Shallow drawers in a medical cart are split into cells that nurses rearrange by hand. This part is the strip that runs across the drawer; eight go into each cart, 24,000 a year.

The drawer is 453.6 mm wide inside at the floor and 59 mm deep. Pairs of upright ribs on both side walls reach in to 215 mm from the middle and leave a gap of 2.4 mm at the floor. Other strips, 2 mm thick and 56 mm high, run lengthwise and are dropped in from above. They have slots 2.4 mm wide and 28.3 mm deep in their lower edges. They should be able to stand at many places across the drawer, in steps of 30 mm or less. Syringes and ampoules press on the strips only lightly. Nothing may stand above the drawer's rim.

Half-depth slots let the strips cross at one height and hold each other upright without clips. This one has its slots in the upper edge, since the lengthwise strips come from above.

It is 446 mm long. Centred, each end stands 8 mm between the ribs with 3.8 mm free to the wall, so even when pushed to one side it stays held at the other. Its height of 56 mm ends 3 mm below the rim. At 2 mm thick it slips into the 2.4 mm gap.

Fifteen slots at 28 mm give the places for the lengthwise strips. Each is 2.4 mm wide and 28.3 mm deep, 0.3 mm past half height, so the strips reach the floor before their slots meet. The slot mouths are rounded at 4 mm to lead the other strip in.

At 24,000 a year it is moulded flat in polypropylene, with the slots along the mould's pull, so no slides are needed.

CAD program (FreeCAD, mm):

```python
"""Low cross divider."""

import FreeCAD as App
import Part
from FreeCAD import Vector

SHALLOW, MEDIUM, DEEP = 80, 120, 240
STRIP_T = 2
STRIP_SLOT = 2.4
CROSS_L = 446
CROSS_PITCH = 28
STRIP_H = {SHALLOW: 56, MEDIUM: 96, DEEP: 96}


def make_divider(length, height, slots):
    """A strip with slots to half its height, from the edge at +y."""
    strip = Part.makeBox(
        length, height, STRIP_T, Vector(-length / 2, -height / 2, -STRIP_T / 2)
    )
    cutters = [
        Part.makeBox(
            STRIP_SLOT, height, 2 * STRIP_T, Vector(x - STRIP_SLOT / 2, -0.3, -STRIP_T)
        )
        for x in slots
    ]
    strip = strip.cut(cutters)
    corners = [
        e
        for e in strip.Edges
        if abs(e.tangentAt(e.FirstParameter).z) > 0.99 and abs(e.CenterOfMass.y) > 1
    ]
    return strip.makeFillet(4, corners)


def make_cross_divider(pitch):
    return make_divider(CROSS_L, STRIP_H[pitch], [k * CROSS_PITCH for k in range(-7, 8)])


result = make_cross_divider(SHALLOW)
Part.show(result)
```
